This is the fixed outer ring of a robot-joint reducer. Depths run from its mounting face.

1. Host: pilot 181 mm, 9 mm long; twelve M6 bolts on 169 mm, heads at the far end; O-ring 152 x 2.5 in the mounting face. Screws from the far end must push the ring out of the pilot.
2. Two bearing outer rings, 153 mm across and 12 wide, have their facing sides at depths 10 and 30. The first stands 2 mm proud.
3. Between them, 52 steel rollers of 4 x 19.8 mm lie on a 142 mm circle. Steel discs inside sweep 142 mm.
4. A lip seal, 155 mm across and 10 wide, closes the far end.
5. A flat table turns at depth 60, above the 6 mm bolt heads.
6. Torque reaches 1,472 N m. Roller clearance is microns, also when warm.
7. 3,000 a year.

The rollers' clearance must survive heat, so the ring is ductile iron, which grows nearly as steel does. It is sand-cast, then turned and drilled.

A 20 mm band of 142.6 mm bore clears the discs by 0.3 mm a side and carries 52 round grooves. Both bearing seats are wider than the grooves, so one broach passes straight through and cuts them all. The seats and pilot are ground from the grooves, which keeps them concentric. The seats are 0.025 mm tight, and the band's ends are the bearings' shoulders.

At 53 mm long, the case leaves 1 mm between bolt heads and table. Behind the 9 mm pilot it is relieved to 180 mm, so only the pilot needs the fine fit. A recess 159 mm across and 2 deep squeezes the O-ring by a fifth. Two M5 threads, 10 mm long with clearance holes behind, take the push-off screws.

The part in CadQuery (millimetres):

```python
"""Case. Z = 0 is the mounting face; the brief's depths run toward -Z."""

from math import hypot
import cadquery as cq

HEAVY_FIT = 0.025
EDGE, FINE_EDGE = 0.5, 0.3  # edge breaks and lead-ins, and the lead-in of the roller grooves
CASE_D, CASE_W = 181, 53
LAND_W, BODY_D = 9, 180  # the land at the mounting face is the host's pilot, 181 h7; behind it the case is relieved
BOLTS, BOLT_CIRCLE, BOLT_HOLE = 12, 169, 6.6  # for M6, ISO 273 medium
JACK_M, JACK_DEPTH, JACK_HOLE = 5, 10, 5.5  # two jacking threads
RING_RECESS_D, RING_RECESS_DEPTH = 159, 2  # takes the host's O-ring, 152 x 2.5: squeezed 20%, 80% full
BAND_TOP, BAND_W, BAND_BORE = -10, 20, 142.6  # the grooved band between the bearings
BAND_FOOT = BAND_TOP - BAND_W
SEAL_D = 155
SEAL_DEPTH, SEAL_MOUTH_D, SEAL_MOUTH_L = 10.4, 156, 1.5  # its housing to DIN 3760, with a lead-in of 18 degrees
SEAL_FLOOR = SEAL_DEPTH - CASE_W
MAIN_D = 153
PINS = 52
PIN_CIRCLE = 142
PIN_D = 4


def chamfered(corners):
    """The corners as (diameter, height), each chamfer as its two ends."""
    points = []
    for k, (d, z, *edge) in enumerate(corners):
        if not edge:
            points.append((d, z))
            continue
        for other in (corners[k - 1], corners[(k + 1) % len(corners)]):
            share = edge[0] / hypot((other[0] - d) / 2, other[1] - z)
            points.append((d + (other[0] - d) * share, z + (other[1] - z) * share))
    return points


def turned(corners):
    """Half a section revolved about Z. A corner is (diameter, height) or (diameter, height, chamfer)."""
    points = [(d / 2, z) for d, z in chamfered(corners)]
    return cq.Workplane("XZ").polyline(points).close().revolve(360, (0, 0, 0), (0, 1, 0))


def through_hole(d, length, edge=EDGE / 2, steps=()):
    """A hole from z = 0 downward, both mouths chamfered. steps: further corners on the way, as (diameter, height)."""
    end = steps[-1][0] if steps else d
    return turned([(0, 0), (d + 2 * edge, 0), (d, -edge), *steps, (end, edge - length), (end + 2 * edge, -length), (0, -length)])


def around(tool, circle, count, start=0, height=0):
    """Copies of the tool, evenly spaced on a circle."""
    return (
        cq.Workplane("XY", origin=(0, 0, height))
        .polarArray(circle / 2, start, 360, count)
        .eachpoint(lambda loc: tool.val().moved(loc))
    )


MAIN_SEAT = MAIN_D - HEAVY_FIT
CASE_SECTION = [
    (CASE_D, 0, EDGE), (RING_RECESS_D, 0, EDGE / 2), (RING_RECESS_D, -RING_RECESS_DEPTH), (MAIN_SEAT, -RING_RECESS_DEPTH, EDGE),
    (MAIN_SEAT, BAND_TOP), (BAND_BORE, BAND_TOP), (BAND_BORE, BAND_FOOT), (MAIN_SEAT, BAND_FOOT),
    (MAIN_SEAT, SEAL_FLOOR, EDGE), (SEAL_D, SEAL_FLOOR), (SEAL_D, SEAL_MOUTH_L - CASE_W), (SEAL_MOUTH_D, -CASE_W),
    (BODY_D, -CASE_W, EDGE), (BODY_D, -LAND_W - EDGE), (CASE_D, -LAND_W)]

groove = turned([(0, 0), (PIN_D + 2 * FINE_EDGE, 0), (PIN_D, -FINE_EDGE), (PIN_D, -BAND_W), (0, -BAND_W)])
bolt_hole = through_hole(BOLT_HOLE, CASE_W)
jack_hole = through_hole(JACK_M, CASE_W, steps=[(JACK_M, -JACK_DEPTH), (JACK_HOLE, -JACK_DEPTH)])

result = (
    turned(CASE_SECTION)
    .cut(around(groove, PIN_CIRCLE, PINS, height=BAND_TOP))
    .cut(around(bolt_hole, BOLT_CIRCLE, BOLTS, start=180 / BOLTS))
    .cut(around(jack_hole, BOLT_CIRCLE, 2))
)
```
